This link of a cutting robot runs from the roll drive's output face to the wrist's bending axis, 526 mm ahead. The output is a 110 mm disc with eight M4 threads on a 102 mm circle, in pairs 10° to each side of the 45° lines; a sleeve's 66 mm flange, 3 mm thick, lies on it. At the bending axis a head 58 mm wide, its back swinging within 71 mm, is held on one side by a 63 mm reducer body with six M3 screws on a 71 mm circle and on the other by a 43 mm trunnion. Their mounting faces stand 48 mm from the centre plane. The bend motor, 40 mm square and 100 mm long, lies across the link 120 mm behind the axis and slides 3 mm to tension its belt. Four 5.5 mm leads coil inside. The tool flange, 133 mm past the axis, sees 180 N under falling slag. We build 300 a year.

Leads inside and a head between two supports make this a tube that ends in a fork. A cored sand casting in A356-T6 gives both in one light piece.

The tube tapers to 82 mm outside with a 6 mm wall. With 180 N at the flange, 346 mm beyond that section, the stress is 62.3 N m / 25,400 mm³ = 2.45 MPa.

The eight screws go in from outside. Four scallops along the tube make room for a pair of heads each, and the heads bear on a 9 mm flange.

The cheeks stand 62 mm apart, 2 mm clear of the head on each side, and are 17 mm thick. The crotch lies 83 mm behind the axis, clear of the head's back; a scoop clears its front when folded up. A 58 mm window across the neck passes the motor, which is about 53 mm over its rounded corners, and lets it slide. The core widens with the neck, so that the corners there don't get thick.

CAD program (CadQuery, mm):

```python
"""Forearm. x runs forward along the roll axis from above the elbow's axis: the roll drive's output face is at x = 149 and the bending axis at x = 675. z is up."""

import math
import cadquery as cq

X, Y, Z = cq.Vector(1, 0, 0), cq.Vector(0, 1, 0), cq.Vector(0, 0, 1)
CENTRE = [(0, 0)]


def seat(origin, normal, across=X):
    """A face to work from; its normal points out of the metal."""
    return cq.Plane(origin, across, normal)


def polar(radius, angle):
    return radius * math.cos(math.radians(angle)), radius * math.sin(math.radians(angle))


def ring(pcd, count, start=0):
    return [polar(pcd / 2, start + 360 * k / count) for k in range(count)]


FOREARM = 675
DRAFT = 1.2
STOCK = 3  # on cast faces that are machined
LEAD = 0.5  # lead-in chamfer
SMALL_DOWEL = 4
ZERO_GAUGE, ZERO_DEPTH = 4.763, 4  # at a joint's zero, a 3/16 inch gauge lies in a notch of both links
PITCH = {3: 0.5, 4: 0.7, 5: 0.8, 6: 1, 8: 1.25, 10: 1.5, 12: 1.5, 16: 2, 20: 1.5, 32: 1.5}  # M12, M20 and M32 are those of cable glands
TAP_DRILL = {3: 2.5, 4: 3.3, 5: 4.2, 6: 5, 8: 6.8, 10: 8.5, 12: 10.5, 16: 14, 20: 18.5, 32: 30.5}
CLEAR = {3: 3.4, 4: 4.5, 5: 5.5, 6: 6.6, 8: 9, 10: 11, 16: 18}
COUNTERBORE = {3: 6.5, 4: 8, 5: 10, 6: 11, 8: 14.5, 10: 18, 16: 34}
FOREARM_CLAMP_SCREW = 4
ELBOW_FRONT = 126
ROLL_FLANGE = 14
ROLL_RING = 110
ROLL_OUT = 23
ROLL_OUT_HOLES = [polar(51, a + turn) for a in (45, 135, 225, 315) for turn in (-10, 10)]
ROLL_ZERO = 60
SLEEVE_FLANGE = 66
SLEEVE_RIM = 3
FOREARM_ROOT = ELBOW_FRONT + ROLL_FLANGE + 1
FOREARM_SCREWS = ELBOW_FRONT + ROLL_OUT + 9
FOREARM_ROWS = [(158, 60), (200, 54.5), (245, 49.5), (350, 45), (462, 41)]  # x, radius
FOREARM_WALL = 6
SCALLOP_FLOOR, SCALLOP_SEAT, SCALLOP_END = 45.5, 10, 340
SCALLOPS = (45, 135, 225, 315)
FORK_START, CROTCH, FORK_GAP, FORK_HALF, FORK_HEIGHT, CHEEK_D = 488, 592, 31, 48, 86, 100
BEND_BELT = 120  # centres of a 350 mm belt
NEAR_CHEEK = seat((FOREARM, -FORK_HALF, 0), -Y)
FAR_CHEEK = seat((FOREARM, FORK_HALF, 0), Y)
MOTOR_WINDOW = 58
BEND_BODY = 63
BEND_CASE_HOLES = ring(71, 6)
BEND_PLATE_SCREWS = [(-BEND_BELT - 34, 0), (-BEND_BELT + 33, 10), (-BEND_BELT + 33, -10)]  # a driver reaches the front two between the runs of the taut belt
COVER_SCREWS = [(0, 45), (-BEND_BELT, 38), (-BEND_BELT, -38), (0, -45)]
TRUNNION_D = 43
TRUNNION_SCREWS = ring(56, 4, 45)
CHEEK_CLIP = [(-78, -6)]
NECK_ROOM, NECK_SEAT, NECK_CLAMP = (72, 68, 12), seat((0, 0, 40), Z), [(502, 8)]
NECK_THROAT, NECK_FLARE = (65, 65, 28), (FORK_START - 13, FORK_START + 4)  # the core flares with the neck, which keeps the corners thin
GUIDE_PORT = seat((FOREARM - 14, (FORK_GAP + FORK_HALF) / 2, 48), (-14, 0, 48), Y)  # plugged M5 hole in the far cheek's rim, for a hose guide
BEND_ZERO = [(37, 0)]  # a pin goes through the far cheek into the head


def outline(*corners):
    """A sketch through corners (x, y) or (x, y, radius)."""
    points = [c[:2] for c in corners]
    sketch = cq.Sketch().polygon(points + points[:1])
    for x, y, radius in (c for c in corners if len(c) > 2):
        sketch = sketch.vertices(cq.selectors.NearestToPointSelector((x, y, 0))).fillet(radius).reset()
    return sketch


def oblong(width, height, radius):
    return cq.Sketch().rect(width, height).vertices().fillet(radius).reset()


def prism(sketch, start, end, plane):
    """Extrudes the sketch between two heights above the plane."""
    return cq.Workplane(plane).workplane(offset=start).placeSketch(sketch).extrude(end - start)


def turned(plane, *corners):
    """Revolves corners (radius, height) about the plane's normal."""
    side = cq.Plane(plane.origin, plane.xDir, -plane.yDir)
    return cq.Workplane(side).placeSketch(outline(*corners)).revolve(360, (0, 0, 0), (0, 1, 0))


def bore(face, d, depth, at=CENTRE, above=0):
    """Flat-bottomed holes; above clears what stands over the face."""
    return cq.Workplane(face).workplane(offset=above).pushPoints(at).circle(d / 2).extrude(-depth - above)


def lead_in(face, d):
    return turned(face, (0, -LEAD), (d / 2, -LEAD), (d / 2 + LEAD, 0), (0, 0))


def tapped(face, size, depth, at):
    """Blind threads, drilled three pitches deeper."""
    return bore(face, size, depth, at).union(bore(face, TAP_DRILL[size], depth + 3 * PITCH[size], at))


def drilled(face, d, depth):
    """A hole that ends in the drill's point."""
    return turned(face, (0, -depth - 0.3 * d), (d / 2, -depth), (d / 2, 0), (0, 0))


def cheek():
    """The fork's cheeks in side view, about the bend axis, over the full width."""
    half, radius, corner = FORK_HEIGHT / 2, CHEEK_D / 2, 8
    x = -math.sqrt((radius + corner) ** 2 - (half + corner) ** 2)
    share = radius / (radius + corner)
    end_x, end_y = share * x, share * (half + corner)
    return (
        cq.Workplane("XZ", origin=(FOREARM, 60, 0))
        .moveTo(-BEND_BELT, -half)
        .lineTo(x, -half)
        .tangentArcPoint((end_x, -end_y), relative=False)
        .threePointArc((radius, 0), (end_x, end_y))
        .tangentArcPoint((x, half), relative=False)
        .lineTo(-BEND_BELT, half)
        .threePointArc((-BEND_BELT - half, 0), (-BEND_BELT, -half))
        .close()
        .extrude(120)
    )


ALONG = seat((0, 0, 0), X, Y)


def forearm_skin():
    wide = FORK_HALF + STOCK
    half = [(FORK_START - 24, 27), (FORK_START + 2, 42, 20), (508, 43, 6), (514, wide, 4), (FOREARM + 60, wide), (FOREARM + 60, FORK_GAP), (CROTCH, FORK_GAP, 8)]
    plan = outline(*[(x, -y, *r) for x, y, *r in half], *reversed(half))
    fork = cq.Workplane("XY").placeSketch(plan).extrude(56, taper=DRAFT).mirror("XY", union=True)
    sections = [(FORK_START - 22, 62, 62, 28), (FORK_START, 84, 80, 14), (FOREARM - BEND_BELT, 86, 84, 12)]  # x, width, height, corner
    neck = cq.Workplane(ALONG).placeSketch(*[oblong(w, h, r).moved(cq.Location((0, 0, x))) for x, w, h, r in sections]).loft(ruled=True)
    scoop = prism(oblong(2 * FORK_GAP - 1, 60, 12).moved(cq.Location((0, 30, 0))), -20, 45, seat((CROTCH, 0, 18), (-16, 0, 25), -Y))
    tube = turned(
        ALONG,
        (0, FOREARM_ROOT - STOCK),
        (60, FOREARM_ROOT - STOCK),
        *[(r, x) for x, r in FOREARM_ROWS[:1]],
        *[(r, x, 300) for x, r in FOREARM_ROWS[1:-1]],
        FOREARM_ROWS[-1][::-1],
        (42.5, 465),
        (42.5, 478, 10),
        (36, 498),
        (0, 498),
    )
    skin = cheek().intersect(fork).union(neck)
    skin = skin.cut(scoop)  # the head swings into this scoop
    skin = skin.union(tube)

    profile = outline((FOREARM_SCREWS + 1.5, 70), (FOREARM_SCREWS + 3, SCALLOP_FLOOR + 0.2, 4), (SCALLOP_END, SCALLOP_FLOOR + 0.6), (SCALLOP_END, 70))
    scallop = prism(profile, -45, 45, "XZ")
    for angle in SCALLOPS:
        skin = skin.cut(scallop.rotate((0, 0, 0), (1, 0, 0), angle))

    shells = [neck.shells().val(), tube.shells().val()]

    def where_they_meet(edge):
        middle = cq.Vertex.makeVertex(*edge.positionAt(0.5).toTuple())
        return all(middle.distance(shell) < 0.01 for shell in shells)

    return skin.edges().filter(where_they_meet).sort(lambda e: -e.positionAt(0.5).z).fillet(5)


def forearm_room():
    room = turned(
        ALONG,
        (0, FOREARM_ROOT - 50),
        (49, FOREARM_ROOT - 45),
        (52, FOREARM_ROOT + 5),
        (28, FOREARM_ROOT + 5),
        (28, FOREARM_SCREWS),
        (39, FOREARM_SCREWS + 6),
        (40.5, 250),
        *[(r - FOREARM_WALL, x) for x, r in FOREARM_ROWS[3:]],
        (33, 490),
        (33, 560, 12),
        (0, 560),
    )
    flare = cq.Workplane(ALONG).placeSketch(*[oblong(*size).moved(cq.Location((0, 0, x))) for x, size in zip(NECK_FLARE, (NECK_THROAT, NECK_ROOM))]).loft()
    r = MOTOR_WINDOW / 2
    window = turned(seat((FOREARM - BEND_BELT, 0, 0), Y), (0, -80), (r - 0.7, -80), (r + 1, 0), (r - 0.7, 80), (0, 80))
    return room.union(flare).union(prism(oblong(*NECK_ROOM), NECK_FLARE[1], FOREARM - BEND_BELT - 8, ALONG)).union(window)


FOREARM_SKIRT = seat((FOREARM_ROOT, 0, 0), -X, Y)

forearm = forearm_skin().cut(forearm_room())

forearm = (
    forearm.cut(cq.Workplane(FOREARM_SKIRT).circle(65).extrude(2 * STOCK))
    .cut(bore(FOREARM_SKIRT, ROLL_RING, ELBOW_FRONT + ROLL_OUT - FOREARM_ROOT))
    .cut(lead_in(FOREARM_SKIRT, ROLL_RING))
    .cut(bore(FOREARM_SKIRT, CLEAR[4], 20, ROLL_OUT_HOLES))
    .cut(bore(FOREARM_SKIRT, SLEEVE_FLANGE, ELBOW_FRONT + ROLL_OUT + SLEEVE_RIM - FOREARM_ROOT))
    .cut(cq.Workplane(FOREARM_SKIRT).center(0, -ROLL_ZERO - 4).slot2D(8 + ZERO_GAUGE, ZERO_GAUGE, 90).extrude(-ZERO_DEPTH))
)

screw_seat = cq.Workplane("XY", origin=(FOREARM_SCREWS + SCALLOP_SEAT / 2, 0, SCALLOP_FLOOR)).rect(SCALLOP_SEAT, 90).extrude(70 - SCALLOP_FLOOR)
for angle in SCALLOPS:
    forearm = forearm.cut(screw_seat.rotate((0, 0, 0), (1, 0, 0), angle))

for face, d in ((NEAR_CHEEK, BEND_BODY), (FAR_CHEEK, TRUNNION_D)):
    forearm = (
        forearm.cut(cq.Workplane(face).center(-55, 0).rect(230, 120).extrude(2 * STOCK))
        .cut(bore(face, d, FORK_HALF - FORK_GAP + 1))
        .cut(lead_in(face, d))
        .cut(tapped(face, 3, 9, COVER_SCREWS))
    )

forearm = (
    forearm.cut(tapped(NEAR_CHEEK, 3, 9, BEND_CASE_HOLES))
    .cut(tapped(NEAR_CHEEK, 4, 10, BEND_PLATE_SCREWS))
    .cut(tapped(FAR_CHEEK, 4, 10, TRUNNION_SCREWS + CHEEK_CLIP))
    .cut(bore(FAR_CHEEK, SMALL_DOWEL, FORK_HALF - FORK_GAP + 1, BEND_ZERO))
    .cut(bore(GUIDE_PORT, 5, 8, above=1))
    .cut(drilled(GUIDE_PORT, TAP_DRILL[5], 8 + 3 * PITCH[5]))
    .cut(bore(NECK_SEAT, COUNTERBORE[5], 0, NECK_CLAMP, above=STOCK))
    .cut(bore(NECK_SEAT, CLEAR[FOREARM_CLAMP_SCREW], 8, NECK_CLAMP))
)

result = forearm
```
